A blown polyethylene tank can't form a precise closure, so its filler needs a separate ring that the lid locks onto with a short turn. One per drone, 20,000 a year.

Take the tank's top as z = 0. The neck is 166 mm across and 12 mm high, with a 5 mm radius at its foot. The lid has four steel pins, 4 mm thick, a quarter-turn apart. They point inward at z 19, and their tips lie at radius 93. Its foam gasket, 169 to 181 mm in diameter, hangs to z 23 when free and needs 2 mm of squeeze. The lid leaves 199 mm free inside. The tank can reach 100 mbar, which lifts the lid with about 250 N. Crop chemicals; opened many times a day with gloves on.

The ring has to be welded to the neck, so it's injection-moulded HDPE. Its bore slides over the neck and starts at z 5, above the radius.

Its top face is at z 25, which gives the gasket its 2 mm. A flange of 198 mm, 4 mm thick, ends at z 21, where the pins bear on it. Four notches let the pins through. From each a ramp about 23 mm long draws the pin down by 2 mm as the lid turns 45° to a stop; the user's hand squeezes the gasket without feeling a thread. At 100 mbar each pin holds about 63 N, plus its share of the gasket's push.

The notches reach inward only to radius 92. That is 1.5 mm outside the gasket, so it seals on an unbroken face, and 1 mm inside the pins' tips, so they pass freely.

The model, in CadQuery:

```python
"""Neck ring. The lid's pins turn under its flange, from a notch over a ramp to a stop. The tank's top, z = 0 in the brief, is at z = 748 here."""

import cadquery as cq

DRAFT = 1  # deg, on the notches' walls
TANK_TOP = 748
FILLER_D = 166
FILLER_TOP = 760
NECK_BLEND = 5
RING_D, RING_FLANGE_D, RING_TOP, RING_FLANGE, LID_TURN = 174, 198, 773, 4, 45
LID_SQUEEZE = 2
RING_LAND = 92
LID_PINS = 4
LID_PIN_D = 4


def block(x0, x1, y0, y1, top, depth, draft):
    """A block from top downwards, narrowing by draft."""
    return (
        cq.Workplane("YX", origin=(0, 0, top))
        .center((y0 + y1) / 2, (x0 + x1) / 2)
        .rect(y1 - y0, x1 - x0)
        .extrude(depth, taper=draft)
    )


def around(body, count, first=0):
    copies = cq.Workplane("XY")
    for k in range(count):
        copies = copies.add(body.rotate((0, 0, 0), (0, 0, 1), first + k * 360 / count))
    return copies


def neck_ramps():
    """Under the flange, beside each notch; they draw the lid down on its gasket."""
    under = RING_TOP - RING_FLANGE
    wedge = (
        cq.Workplane("YZ", origin=(70, 0, 0))
        .polyline([(-5.5, under - 1), (-5.5, under + LID_SQUEEZE), (-40, under - 1)])
        .close()
        .extrude(RING_FLANGE_D / 2 + 2 - 70)
    )
    land = cq.Workplane("XY", origin=(0, 0, under - 2)).circle(RING_LAND - 0.5).extrude(RING_FLANGE + 2)
    return around(wedge.cut(land), LID_PINS, LID_TURN)


r, flange, under = RING_D / 2, RING_FLANGE_D / 2, RING_TOP - RING_FLANGE

ring = (
    cq.Workplane("XZ")
    .polyline([
        (FILLER_D / 2 + 0.12, TANK_TOP + NECK_BLEND),
        (r - 0.3, TANK_TOP + NECK_BLEND),
        (r, under),
        (flange, under),
        (flange - 0.1, RING_TOP),
        (FILLER_D / 2 - 0.3, RING_TOP),
        (FILLER_D / 2 + 0.02, FILLER_TOP),
    ])
    .close()
    .revolve(360, (0, 0, 0), (0, 1, 0))
)
ring = ring.cut(neck_ramps())

stop = block(r - 1, flange - 0.5, -LID_PIN_D / 2 - 3, -LID_PIN_D / 2, under, 7, 0.6)
notch_stop = block(r - 1, flange - 0.5, LID_PIN_D / 2, LID_PIN_D / 2 + 3, under, 7, 0.6)
ring = ring.union(around(stop, LID_PINS)).union(around(notch_stop, LID_PINS, LID_TURN))

notch = block(RING_LAND, flange + 2, -6, LID_PIN_D / 2, RING_TOP, RING_FLANGE + 0.1, DRAFT)
ring = ring.cut(around(notch, LID_PINS, LID_TURN))

result = ring
```
